Design the front part of the fairing that blends a drone's port wing into its pod.

Measure outboard from the pod's centre line, up from its axis, and forward from the joint with the rear fairing.
- The joint is a flat face square to the flight direction. It runs from the pod out to 424 mm.
- At 424 mm the strake ends against a flat pylon face. The wing's nose there is 50 mm ahead of the joint and 129 mm up. Its section is 13.5% thick.
- At 70 mm up, the pod's flank is about 117 mm out where the wing's nose meets it, and 121 at the joint. Its back rises to 171 mm at the joint. The strake is glued to this shell.
- Air at 40 m/s gives about 1 kPa of dynamic pressure, with suction of up to 3 kPa near the nose.
- It meets rain, salt and sun.
- 60 are needed a year, each as light as handling allows.

This is a doubly curved shell that carries only air load, so mass and fit decide it. Sintered PA12 needs no tool, and gives the flat joint walls in the same piece.

The leading edge leaves the pod about 330 mm ahead of the joint and curves out to the wing's nose. The section thickens toward the pod, so that wing and flank run into each other gradually. The skin is about 1.6 mm, which is enough for handling; along the swept leading edge it keeps to that within about 0.2 mm. For this the inside is set in square to the skin at each point. Setting its nose back for the sweep would shorten the whole section, and leave nearly 3 mm in the upper skin near the pod and about 4 mm at the leading edge. Walls of about 2 mm close the outer end and the rear joint, and give the glue a broad face on both neighbours.

The side toward the pod is open, and cut to the pod's own shape with a 0.15 mm glue line. On the pod's back the blend would run out to a feather edge, which breaks in handling. I trim it along a curve to a land of about 1 mm, and filler fairs in the step.

The glue shuts the strake against the pod. Without a vent, a climb of 1000 m would leave about 11 kPa inside, nearly four times the greatest suction, which can bulge the skin or peel the glue. So a 6 mm hole goes through the lower skin, close to the pod and about 100 mm ahead of the joint. With the pod level that is the lowest place inside, so it also drains water. A 3 mm hole would pass the air, but about 10 mm of water can hang above it, twice as much as above this one.

CAD program (build123d, mm):

```python
"""Port strake. X is outboard from the pod's centre line, Z up from its axis and Y aft; the joint with the rear fairing lies at Y = 1145."""

import math
from bisect import bisect
from functools import cache
from build123d import *

ADD, CUT, KEEP = Mode.ADD, Mode.SUBTRACT, Mode.INTERSECT
BOND = 0.15  # glue line
WALL, THIN_WALL = 2, 1.6  # sintered shells
NOSE_Y = 680
FIREWALL_Y = 1697
POD_LEAN = 1.2
POD_ROW = (125, -126, 128, 2.6, 2.6, 0)
BACK = [(715, 131, 2.6), (815, 150, 2.6), (905, 164, 2.7), (1000, 171, 2.9), (1130, 171, 3), (1270, 162, 3), (1420, 142, 2.8), (1560, 130, 2.6)]  # station, top, fullness
POD_ROWS = [(NOSE_Y, *POD_ROW), *[(y, *POD_ROW[:2], top, full, *POD_ROW[4:]) for y, top, full in BACK], (1630, *POD_ROW), (FIREWALL_Y, *POD_ROW)]
WING_Z = 116
THICK, DROOP, EDGE = 0.135, 0.06, 0.8  # thickness and nose droop in chords; half the trailing edge
CREST, STRAIGHT = 0.3, 0.6  # thickest place, and where the straight wedge begins, in chords
BLEND_ROWS = [(50, 730, 48, 1520, 50, 0.182, 0.102, 1.5), (120, 822, 70, 1482, 71, 0.177, 0.101, 1.4), (160, 900, 90, 1466, 79, 0.165, 0.104, 1.2),
              (220, 974, 108, 1449, 90, 0.15, 0.1, 0.85), (300, 1039, 121, 1433, 101, 0.139, 0.086, 0.45), (400, 1087, 128, 1422, 111, THICK, 0.065, 0.1),
              (480, 1110, 130, 1421, 115, THICK, DROOP, 0), (560, 1121, 130, 1425, WING_Z, THICK, DROOP, 0)]
STRAKE_Y, PYLON_X = 1145, 424  # joints of the centre wing
VENT_D, VENT_AT = 6, (130, 1045)  # vent and drain, at the lowest place inside: diameter, x and y
BLEND_EDGE = [(84, 1050), (79, 1100), (72.5, 1150), (65.5, 1200), (63.5, 1225), (65.5, 1250), (72, 1275), (81, 1300), (88, 1325)]


def sin(a):
    return math.sin(math.radians(a))


def cos(a):
    return math.cos(math.radians(a))


def tan(a):
    return math.tan(math.radians(a))


def steps(a, b, count):
    return [a + (b - a) * k / (count - 1) for k in range(count)]


def spot(place, *point):
    return (place * Pos(*point)).position if point else place.position


UP = (0, 0, 1)


def box(xs, ys, zs, place=Pos()):
    return Solid.make_box(xs[1] - xs[0], ys[1] - ys[0], zs[1] - zs[0], Plane(place * Pos(xs[0], ys[0], zs[0])))


def block(xs, ys, zs, mode=ADD, place=Pos()):
    add(box(xs, ys, zs, place), mode=mode)


def between(rows, s):
    """The row at station s, on curves through the given rows that never overshoot them."""
    k = min(max(bisect([r[0] for r in rows], s) - 1, 0), len(rows) - 2)
    rate = lambda i: [(v - u) / (rows[i + 1][0] - rows[i][0]) for u, v in zip(rows[i], rows[i + 1])]
    blend = lambda i: [2 * p * q / (p + q) if p * q > 0 else 0 for p, q in zip(rate(i - 1), rate(i))]
    slope = lambda i: rate(0) if i == 0 else rate(i - 1) if i == len(rows) - 1 else blend(i)
    h = rows[k + 1][0] - rows[k][0]
    t = (s - rows[k][0]) / h
    if not 0 <= t <= 1:
        end = k + (t > 1)
        return [v + p * (s - rows[end][0]) for v, p in zip(rows[end], slope(end))]
    return [(1 + 2 * t) * (1 - t) ** 2 * a + t * (1 - t) ** 2 * h * p + t * t * (3 - 2 * t) * b + t * t * (t - 1) * h * q
            for a, b, p, q in zip(rows[k], rows[k + 1], slope(k), slope(k + 1))]


def inset(rows, y, wall=0):
    """The pod row at y, one wall further in."""
    row, ahead, behind = between(rows, y), between(rows, y - 1), between(rows, y + 1)
    side, bottom, top = (wall * math.hypot(1, (behind[i] - ahead[i]) / 2) for i in (1, 2, 3))
    return (y, row[1] - side, row[2] + bottom, row[3] - top, *row[4:])


def oval_point(row, angle):
    """The point of a pod row at that angle from port."""
    y, half, bottom, top, above, below, mid = row
    full, high = (above, top - mid) if sin(angle) > 0 else (below, mid - bottom)
    r = (abs(cos(angle)) ** full + abs(sin(angle)) ** full) ** (-1 / full)
    z = high * r * sin(angle)
    return Vector((half - tan(POD_LEAN) * abs(z)) * r * cos(angle), y, mid + z)


def oval_arc(row, a, b, count=7):
    point, step = lambda t: oval_point(row, t), (b - a) / (count - 1)
    ends = [(point(a + step / 100) - point(a)) * 100, (point(b) - point(b - step / 100)) * 100]
    return Edge.make_spline([point(t) for t in steps(a, b, count)], ends, parameters=list(range(count)), scale=False)


def oval(row):
    return Wire([oval_arc(row, a, a + 90, 9) for a in (-45, 45, 135, 225)])


def hull(rows, wall=0, start=None, end=None, count=8):
    """A smooth body along y through pod rows; with a wall, the room inside it."""
    ys = steps(rows[0][0] if start is None else start, rows[-1][0] if end is None else end, count)
    return Solid.make_loft([oval(inset(rows, y, wall)) for y in ys])


def half_thickness(u):
    """The aerofoil's thickness at u chords from the nose, as a share of its greatest: a NACA nose and a straight wedge."""
    if u < CREST:
        return (0.2969 * math.sqrt(max(u, 0)) - 0.126 * u - 0.3516 * u ** 2 + 0.2843 * u ** 3 - 0.1015 * u ** 4) / 0.10003
    run = STRAIGHT - CREST
    bow = 1 / (2 * run * (1 - CREST) - run * run)
    return 1 - bow * (u - CREST) ** 2 if u < STRAIGHT else 2 * bow * run * (1 - u)


def foil_point(chord, u, side, thick=THICK, droop=DROOP, shift=0):
    """(Y, Z) on the upper (1) or lower (-1) face; the trailing edge is the origin."""
    mean = droop * (1 - u - (max(STRAIGHT - u, 0) / STRAIGHT) ** 2)
    return (u + shift * u * (1 - u) ** 2 - 1) * chord, chord * (mean + side * thick / 2 * half_thickness(u)) + side * EDGE * min(u / STRAIGHT, 1)


def foil(chord, wall=0, back=0, count=13, **shape):
    """Points from the upper trailing edge round the nose to the lower; cut off 'back' ahead of the trailing edge, and one wall further in."""
    point = lambda t: foil_point(chord, (1 - back / chord) * (1 - cos(90 * t)), 1 if t > 0 else -1, **shape)
    points = []
    for t in steps(1, -1, 2 * count - 1):
        (y, z), (y0, z0), (y1, z1) = point(t), point(t + 0.001), point(t - 0.001)
        run = math.hypot(y1 - y0, z1 - z0)
        points.append((y - wall * (z1 - z0) / run * (abs(t) < 1), z + wall * (y1 - y0) / run * (t != 0)))
    return points


def curve(points):
    return Edge.make_spline([Vector(p) for p in points], parameters=list(range(len(points))))


def arcs(points, every):
    """The curve through the points, as an edge for every so many of them."""
    line, knots = curve(points), [Vector(p) for p in points[::every]]
    return [line.trim(a, b) for a, b in zip(knots, knots[1:])]


def section(points, place, every=None):
    """An aerofoil in the YZ plane of a place, shut at its trailing edge."""
    points = [spot(place, 0, y, z) for y, z in points]
    return Wire([*(arcs(points, every) if every else [curve(points)]), Edge.make_line(points[-1], points[0])])


@cache
def pod_body():
    """The pod's outside and a glue line: what the fairings are seated on."""
    return hull(POD_ROWS, -BOND, count=16)


def blend_points(x, wall=0, back=0):
    """The points of the blend's section at x, one wall further in as measured in the section."""
    _, nose_y, nose_z, tail_y, tail_z, thick, droop, shift = between(BLEND_ROWS, x)
    pitch = math.degrees(math.atan2(nose_z - tail_z, tail_y - nose_y))
    points = foil((tail_y - nose_y) / cos(pitch), wall, back, thick=thick, droop=droop, shift=shift)
    return [spot(Pos(x, tail_y, tail_z) * Rot(-pitch, 0, 0), 0, y, z) for y, z in points]


def blend_section(x, wall):
    points = blend_points(x)
    if wall:  # the section cuts a slanting skin obliquely, so the inside lies deeper there, most of all at the swept nose
        rows = [blend_points(s, depth, 20) for s, depth in ((x, 0), (x, wall), (x - 1, 0), (x + 1, 0))]
        points = [p + (q - p) * math.hypot(1, (b - a).dot(q - p) / (2 * wall)) for p, q, a, b in zip(*rows)]
    return section([(p.Y, p.Z) for p in points], Pos(x, 0, 0))


@cache
def blend_body(wall=0):
    return Solid.make_loft([blend_section(x, wall) for x in steps(BLEND_ROWS[0][0], BLEND_ROWS[-1][0], 11)])


def blend_part(ys, walls, wall):
    """The part of the root blend between two stations: a shell with a wall at its outer end and at the joint."""
    with BuildPart() as room:
        add(blend_body(wall))
        block((0, PYLON_X - WALL), walls, (-50, 250), KEEP)
    with BuildPart() as piece:
        add(blend_body())
        block((0, PYLON_X), ys, (-50, 250), KEEP)
        add(room.part, mode=CUT)
        add(pod_body(), mode=CUT)
        with BuildSketch(Plane.XY.offset(WING_Z)):
            with BuildLine():
                edge = Spline(*BLEND_EDGE)
                Polyline(edge @ 1, (0, BLEND_EDGE[-1][1]), (0, BLEND_EDGE[0][1]), edge @ 0)
            make_face()
        extrude(amount=60, dir=UP, mode=CUT)
    return piece.part


@cache
def make_port_strake():
    with BuildPart() as strake:
        add(blend_part((600, STRAKE_Y - BOND), (590, STRAKE_Y - WALL), THIN_WALL))
        add(Solid.make_cylinder(VENT_D / 2, 30, Plane((*VENT_AT, 30))), mode=CUT)  # through the lower skin only
    return strake.part


result = make_port_strake()
```
